A pallet truck's fork has to come off its lift carriage for replacement and go back on in line. This part is the fork's mounting end. Heights are from the fork's top face, widths from its centre line.

- Fork: a 3 mm steel channel, open below, 180 wide and 70 deep, whose end stands against the part's front.
- A fixed leg, 160 wide, passes inside the channel and must also pass this part, with the fork's own clearance.
- Carriage: an 18 mm aluminium plate, open below for the leg. It offers a face out to 101 on the outer side, and on the inner side to 133 below height -32.
- A sensor with a nut 14 across flats looks through the carriage at the right fork's centre, height +15.
- The cover's edge is at +61; fingers need 25 mm below it.
- Worst load: 1.0 kN, 339 mm ahead of the carriage.
- One left and one right per truck, 400 a year in all.

The part becomes an arch of 8 mm S355, laser-cut and welded across the channel's end. Its opening is 174 mm wide, flush with the channel's inner faces, so the leg keeps its clearance. The band above the arch rises to +30 and leaves 31 mm for fingers.

Four M8 screws sit in that band at +16. The load tips the fork about the plate's lower edge, 86 mm below them: 340 N m / 86 mm = 4 kN, or 1 kN a screw. A fifth screw holds a tab low on the inner side, where the carriage offers room.

Two 8 mm dowels put the fork back in line. One enters a reamed round hole, the other a slot, so small errors in their spacing do not jam it.

A notch 22 mm wide clears the sensor. Every hole goes straight through and neither face is special, so the right fork simply has the plate turned over, and one drawing serves both sides.

CAD program (CadQuery, mm):

```python
"""Heel plate. It is welded across a fork's end; the right fork has it turned over.

y runs from the fork's centre line, z up from the floor. The fork is raised, with its top face at z = 142.
"""

import cadquery as cq

CLEARANCE = {3: 3.4, 4: 4.5, 5: 5.5, 6: 6.6, 8: 9}  # screw holes
FRAME_T = 3
FRAME_BEND = 3
LUG_T = 8
FORK_W = 180
FORK_H = 70
FORK_Z = 142
FORK_UNDER = FORK_Z - FRAME_T
FORK_LOW = FORK_Z - FORK_H
DOWEL_D = 8
DOWEL_HOLE = 8.05
HEEL_HALF, HEEL_Z, HEEL_ROW_Z, HEEL_TAB, HEEL_NOTCH = 97, 172, 158, (117, 110), (11, 146)  # tab and notch: y, z
HEEL_SCREWS = [(y, HEEL_ROW_Z) for y in (-80, -28, 28, 80)] + [(-107, 94)]  # from the left fork's middle
HEEL_DOWELS = [(y, HEEL_ROW_Z) for y in (-54, 54)]

inner, (tab_y, tab_z), (notch_y, notch_z) = FORK_W / 2 - FRAME_T, HEEL_TAB, HEEL_NOTCH
plate = (
    cq.Workplane("YZ")
    .polyline([(inner, FORK_UNDER), (inner, FORK_LOW), (HEEL_HALF, FORK_LOW), (HEEL_HALF, HEEL_Z), (notch_y, HEEL_Z), (notch_y, notch_z),
               (-notch_y, notch_z), (-notch_y, HEEL_Z), (-HEEL_HALF, HEEL_Z), (-HEEL_HALF, tab_z), (-tab_y, tab_z), (-tab_y, FORK_LOW),
               (-inner, FORK_LOW), (-inner, FORK_UNDER)])
    .close()
    .extrude(LUG_T / 2, both=True)
    .edges("|X")
    .fillet(FRAME_BEND)
)
plate = (
    plate.copyWorkplane(cq.Workplane("YZ", origin=(LUG_T / 2, 0, 0)))
    .pushPoints(HEEL_SCREWS)
    .hole(CLEARANCE[8])
    .pushPoints(HEEL_DOWELS[:1])  # one round hole and one slot locate the fork
    .hole(DOWEL_HOLE)
    .pushPoints(HEEL_DOWELS[1:])
    .slot2D(DOWEL_D + 3, DOWEL_D + 0.3)
    .cutBlind(-LUG_T)
)

result = plate
```
